This wall closes the back of an indoor switchgear cubicle and lets arc gas out. We need 800 a year.

Datum: x from the middle, y back from the body's front, z from the floor.

- Side walls: inner faces x ±248, ending at y 845. Rivets (5 mm) at y 830, z 100 to 1540 in steps of 240.
- Roof: underside z 1598, M6 screws at x ±100, y 830.
- Floor and deck flanges: rear faces y 843, rivets at x -200, -20, 200, z 24 and 1224.
- Earth-bar stays: rivets at x -117.5, z 450 and 830, each ±10.
- Two outside flaps, 390 × 200, top edges z 1190 and 1520, must seat all round. Hinge rivets: x ±215, z 1193 and 1523, each ±9. M4 holding screws: x 0, z 997 and 1327.
- A gas duct, 95 across, ends at y 843, centred on x 62.5, z 1117, and must blow through the lower flap.

The flaps open at 0.15 bar.

The wall has to join the sheets round it and leave two large holes for gas. I make it from 2 mm galvanised sheet, laser cut and bent; it is riveted in, so the zinc stays whole.

Flanges 25 deep turn forward at both sides and at the top. The side flanges lie inside the side walls and take their rivets; the top one carries the roof's M6 clinch nuts. The side flanges stop 6 short of the top, clear of that bend. The lower edge stays plain, since the floor's flange backs it.

Each opening is 360 × 170, which leaves the flap 15 of lap on every side. The lower one spans z 1005 to 1175, so the whole duct, from 1069.5 to 1164.5, faces free air. Its corners have a 10 radius. M4 clinch nuts below the openings take the holding screws.

The model, in CadQuery:

```python
"""Rear wall."""

import cadquery as cq


def grid(us, vs):
    return [(u, v) for u in us for v in vs]


def either(middle, half):
    return middle - half, middle + half


WIDTH, DEPTH, HEIGHT = 500, 845, 1600
SHEET = 2
BEND_R = 2
FLANGE = 25
SETBACK = SHEET + BEND_R
SIDE = WIDTH / 2
INNER = SIDE - SHEET
FLAT = INNER - SETBACK
WALL_TOP = HEIGHT - SHEET
RIVET_HOLE = 5.1
CLINCH_HOLE = {3: 4.2, 4: 5.4, 5: 6.4, 6: 8.7, 8: 10.5, 12: 17}
ROOF_END_X = (-100, 100)
ROOF_END_Y = (35, 830)
VENT_Z = (1090, 1420)
VENT_SIZE = (360, 170)
FLAP_LAP = 15
FLAP_RIVET_OUT = 20
FLAP_RIVET_Z = (-9, 9)
AXIS = (62.5, 1205)
JOINT = 50
FLANGE_T = 16
DECK_Z = AXIS[1] + JOINT - FLANGE_T
EARTH_END = 144
EARTH_BAR = (30, 8)
RISER_X = AXIS[0] - EARTH_END - EARTH_BAR[1]
STAY_X = RISER_X - EARTH_BAR[1]
STAY_Z = (450, 830)
STAY_RIVETS = grid((STAY_X - 20,), either(0, 10))
REAR_RIVETS = grid((DEPTH - 15,), range(100, 1541, 240))
CROSS_X = (-200, -20, 200)
DECK_CROSS, FLOOR_CROSS = grid(CROSS_X, (DECK_Z - 15,)), grid(CROSS_X, (24,))
FLAP_AXIS_Z = [z + VENT_SIZE[1] / 2 + FLAP_LAP + 3 for z in VENT_Z]
FLAP_SCREWS = [(0, z - VENT_SIZE[1] / 2 - 8) for z in VENT_Z]
FLAP_X = VENT_SIZE[0] / 2 + FLAP_LAP
FLAP_RIVETS = [(x, z + dz) for z in FLAP_AXIS_Z for x in either(0, FLAP_X + FLAP_RIVET_OUT) for dz in FLAP_RIVET_Z]


def stay_rivets():
    return [(x, z + dz) for z in STAY_Z for x, dz in STAY_RIVETS]


hem = DEPTH - FLANGE

# Wall sheet with the top flange
back = (
    cq.Workplane("YZ")
    .moveTo(DEPTH, 0)
    .lineTo(DEPTH, WALL_TOP - SETBACK)
    .tangentArcPoint((-SETBACK, SETBACK))
    .lineTo(hem, WALL_TOP)
    .lineTo(hem, WALL_TOP - SHEET)
    .lineTo(DEPTH - SETBACK, WALL_TOP - SHEET)
    .tangentArcPoint((BEND_R, -BEND_R))
    .lineTo(DEPTH - SHEET, 0)
    .close()
    .extrude(FLAT, both=True)
)

# Wall sheet with the side flanges
sides = (
    cq.Workplane("XY")
    .moveTo(INNER, hem)
    .lineTo(INNER, DEPTH - SETBACK)
    .tangentArcPoint((-SETBACK, SETBACK))
    .lineTo(-FLAT, DEPTH)
    .tangentArcPoint((-SETBACK, -SETBACK))
    .lineTo(-INNER, hem)
    .lineTo(-INNER + SHEET, hem)
    .lineTo(-INNER + SHEET, DEPTH - SETBACK)
    .tangentArcPoint((BEND_R, BEND_R))
    .lineTo(FLAT, DEPTH - SHEET)
    .tangentArcPoint((BEND_R, -BEND_R))
    .lineTo(INNER - SHEET, hem)
    .close()
    .extrude(WALL_TOP - 6)
)

# Cutters from the rear face run inward, along -y
rear = cq.Workplane("XZ", origin=(0, DEPTH, 0))
vents = (
    rear.pushPoints(grid((0,), VENT_Z))
    .rect(*VENT_SIZE)
    .extrude(FLANGE)
    .edges("|Y")
    .fillet(10)
)
side_rivets = cq.Workplane("YZ").pushPoints(REAR_RIVETS).circle(RIVET_HOLE / 2).extrude(SIDE, both=True)
rear_rivets = (
    rear.pushPoints(DECK_CROSS + FLOOR_CROSS + FLAP_RIVETS + stay_rivets())
    .circle(RIVET_HOLE / 2)
    .extrude(SHEET)
)
flap_screws = rear.pushPoints(FLAP_SCREWS).circle(CLINCH_HOLE[4] / 2).extrude(SHEET)
roof_screws = (
    cq.Workplane("XY", origin=(0, 0, WALL_TOP - SHEET))
    .pushPoints(grid(ROOF_END_X, ROOF_END_Y[1:]))
    .circle(CLINCH_HOLE[6] / 2)
    .extrude(SHEET)
)

wall = (
    back.union(sides)
    .cut(vents)
    .cut(side_rivets)
    .cut(rear_rivets)
    .cut(flap_screws)
    .cut(roof_screws)
)

result = wall
```
